- Pin by which an excavator's quick coupler takes hold of a grapple's bracket; the same pin also joins the coupler to the stick.
- Datum: the pin's middle.
- Bracket cheeks: 25.4 mm plates with 65 mm bores, from 130 mm out on each side. Outside each is a 34 mm collar with the same bore.
- Each collar is 95 mm across and has a 13 mm cross hole at half its length.
- The coupler presses on the pin through plates 38.1 mm thick. The hooks' plates are centred 110 mm out, the locking jaws' 62 mm out.
- Load: 333 kN in all.
- Hooks and jaws scrape along the pin at every tool change, with grit between.
- Must neither turn nor slide out, and must come out in the field.
- 600 a year.

The jaws are the worst case, because they press nearest the middle. Each side sees 166 kN at 81 mm from the cheek's middle, and a 65 mm pin then bends at about 500 MPa. That rules out plain steel. I use 42CrMo4, with an induction-hardened skin against the scraping.

It is a plain bar, turned and ground to 64.9 mm, which leaves 0.1 mm in the bores. The length is 378.8 mm, which in the bracket is flush with the outer faces of both collars, so the ends don't stick out to be knocked. Chamfers of 2 mm at the ends lead it in.

One 13 mm cross hole, 17 mm from one end, takes an M12 bolt through that collar. The bolt stops the pin both turning and sliding. The hole lies outside the cheek, where there is no bending, so it doesn't weaken the pin. With a single bolt, the pin can be driven out towards either side.

The part in build123d (millimetres):

```python
"""Bracket pin, along z. It starts at z = 0, the end without the cross hole; the brief's datum, the pin's middle, is at half its length."""

from build123d import *

T25 = 25.4
PLAY = 0.1  # of a pin in its bores
PIN_CHAMFER = 2
BRACKET_PIN = 65
CHEEK_Y = 130
COLLAR_L = 34
CROSS_HOLE = 13
BRACKET_PIN_L = 2 * (CHEEK_Y + T25 + COLLAR_L)

with BuildPart() as pin:
    Cylinder((BRACKET_PIN - PLAY) / 2, BRACKET_PIN_L, align=(Align.CENTER, Align.CENTER, Align.MIN))
    chamfer(pin.edges().filter_by(GeomType.CIRCLE), PIN_CHAMFER)
    with Locations(Location((0, 0, BRACKET_PIN_L - COLLAR_L / 2), (0, 90, 0))):
        Hole(CROSS_HOLE / 2)

result = pin.part
```
